Two equal sides form the frame of a log grapple; the jaws pivot at its ends and it hangs from a central socket. Design the side.

Datum: the pivot line, midway between the pivots, on the frame's middle plane.

- Pivot bosses: 55.6 mm round, 260 mm to each side. The side's outer face is 140 mm from the middle plane there, and plumb past the bosses' 70 mm collars.
- Belly plate: two tabs, 20 x 8 mm, 132 mm to each side and 85 mm down.
- Top plate: underside 166 mm up, 52.5 mm from the middle plane, edge bevelled 35 degrees from plumb.
- Socket: upright, 85 mm round, foot 178 mm up.
- A 92 mm cylinder lies between the sides, axis up to 77 mm above the pivots. Hoses enter above its ends.
- Jaws: an 80 mm tube across each swings round the side's end, its surface as near as 46 mm to the pivot's axis.
- Load: up to 145 kN outward at each pivot with a jaw jammed; 15.3 kN hanging on the whole side.
- Mud, bark, blows. Low mass matters.
- 1,200 a year.

Plumb at the pivots, close to the socket at the top: one bent plate does both. It is laser-cut from 8 mm wear steel. The main bend starts 45 mm up, above the collars, and leans the plate in by 35 degrees, so it lies flat on the top plate's bevel. Its top edge is cut to an arc that fits the round socket.

A window of 180 x 61 mm saves 0.6 kg. The strip below it is 51 mm deep and takes about 145 kN x 100 / 179 = 81 kN, or 200 MPa. Local peaks are higher, which S355 would not leave room for.

The sloping shoulders are folded 40 degrees to stiffen their free edges. All bends have a 24 mm inside radius, three thicknesses, as this hard plate needs. The shoulders are folded before the main bend. At least 14 mm of plate surrounds each boss, the rounded ends clear the jaws' tubes by 3 mm, and slots with 0.3 mm of play locate the belly plate's tabs.

The model, in CadQuery:

```python
"""Frame side. The outer face lies on z = 0, y is up."""

import math
import cadquery as cq

PIVOT_X = 260
FRAME_T = 8
FRAME_BEND_R = 24
KNEE_Z, LEAN, FOLD, FOLD_W, FOLD_TAPER = 55, 35, 40, 31, 70
KNEE_HALF = (241, 222)  # the side's half width below and above its main bend
FRAME_EDGE = [(192, -107, 25), (254, -42, 12), (303, -42, 41), (303, 42, 41), (247, 42, 20)]
FRAME_ARCH = 3
SHOULDER = ((176, 47), (27.5, 145))  # ends of the shoulder's fold, on the leaning face
SADDLE_HALF, SADDLE_Y = 19, (148.5, 156.1)  # where the leaning face meets the socket
WINDOW = [(-90, -53, 25), (90, -53, 25), (90, 8, 34), (-90, 8, 34)]
TAB_X = 132
TAB_Z = -85
TAB_W = 20
TAB_PLAY = 0.3
BOSS_D = 56


def outline(corners, place=cq.Location()):
    """A closed wire through corners that are rounded, each by its own radius."""
    points, arcs = [cq.Vector(x, y, 0) for x, y, r in corners], []
    for k, (b, corner) in enumerate(zip(points, corners)):
        back, on = (points[k - 1] - b).normalized(), (points[(k + 1) % len(points)] - b).normalized()
        half, r = back.getAngle(on) / 2, corner[2]
        arcs.append((b + back * (r / math.tan(half)), b + (back + on).normalized() * (r / math.sin(half) - r), b + on * (r / math.tan(half))))
    wire = cq.Workplane(cq.Plane(place)).moveTo(arcs[-1][2].x, arcs[-1][2].y)
    for (start, middle, end), corner in zip(arcs, corners):
        wire = wire.lineTo(start.x, start.y)
        if corner[2]:
            wire = wire.threePointArc(middle, end)
    return wire.close()


BEND_OUT = FRAME_BEND_R + FRAME_T
KNEE_Y = KNEE_Z - BEND_OUT * math.tan(math.radians(LEAN / 2))  # where the main bend begins


def side_lower():
    edge = [
        (-KNEE_HALF[0], KNEE_Y, 0),
        *((-x, y, r) for x, y, r in FRAME_EDGE[::-1]),
        (0, FRAME_EDGE[0][1] + FRAME_ARCH + 1, 3000),
        *FRAME_EDGE,
        (KNEE_HALF[0], KNEE_Y, 0),
    ]
    return (
        outline(edge)
        .extrude(FRAME_T)
        .cut(outline(WINDOW).extrude(FRAME_T))
        .pushPoints([(-PIVOT_X, 0), (PIVOT_X, 0)])
        .circle(BOSS_D / 2)
        .cutBlind(FRAME_T)
        .pushPoints([(-TAB_X, TAB_Z), (TAB_X, TAB_Z)])
        .slot2D(TAB_W + FRAME_T + 2 * TAB_PLAY, FRAME_T + TAB_PLAY)
        .cutBlind(FRAME_T)
    )


def side_upper(place):
    right = [(KNEE_HALF[1], 0), *SHOULDER, (SADDLE_HALF, SADDLE_Y[1])]
    left = [(-x, y) for x, y in right[::-1]]
    return (
        cq.Workplane(cq.Plane(place))
        .polyline(left + right)
        .threePointArc((0, SADDLE_Y[0]), (-SADDLE_HALF, SADDLE_Y[1]))
        .close()
        .extrude(FRAME_T)
    )


def bent_by(place, degrees):
    """The place of a side's outer face after a bend that begins on the given place's x axis."""
    return place * cq.Location((0, 0, BEND_OUT), (1, 0, 0), degrees) * cq.Location((0, 0, -BEND_OUT))


def fold_places(face):
    """Where each shoulder's fold begins on the leaning face: x along the fold, y outward."""
    (x0, y0), (x1, y1) = SHOULDER
    slope = math.degrees(math.atan2(y1 - y0, x0 - x1))
    return [face * cq.Location((s * (x0 + x1) / 2, (y0 + y1) / 2, 0), (0, 0, 1), -s * slope) for s in (1, -1)]


def fold_flange(side, place):
    """A shoulder's folded edge, which tapers toward its lower end."""
    h = math.dist(*SHOULDER) / 2
    corners = [(-h, 0, 0), (h, 0, 0), (h, 3, 2), (h - FOLD_TAPER, FOLD_W, 60), (-h, FOLD_W, 5)]
    return outline([(side * x, y, r) for x, y, r in corners], place).extrude(FRAME_T)


def across(place, width, thickness):
    """A rectangle across the sheet, centred in its thickness."""
    plane = cq.Plane(place * cq.Location((0, 0, FRAME_T / 2), (1, 0, 0), 90))
    return cq.Workplane(plane).rect(width, thickness)


def bend(place, width, degrees):
    axis_y = BEND_OUT - FRAME_T / 2
    return across(place, width, FRAME_T).revolve(degrees, (0, axis_y, 0), (1, axis_y, 0))


knee, length = cq.Location((0, KNEE_Y, 0)), math.dist(*SHOULDER)
leaning = bent_by(knee, LEAN)
ends = [
    across(bent_by(knee, LEAN * f), 2 * (KNEE_HALF[0] * (1 - f) + KNEE_HALF[1] * f), 2 * FRAME_T).val()
    for f in (0, 0.25, 0.5, 0.75, 1)
]
main = bend(knee, 2 * KNEE_HALF[0] + 2, LEAN).intersect(cq.Workplane(obj=cq.Solid.makeLoft(ends)))

piece = side_lower().union(main).union(side_upper(leaning))
for s, p in zip((1, -1), fold_places(leaning)):
    piece = piece.union(bend(p, length, FOLD)).union(fold_flange(s, bent_by(p, FOLD)))

result = piece
```
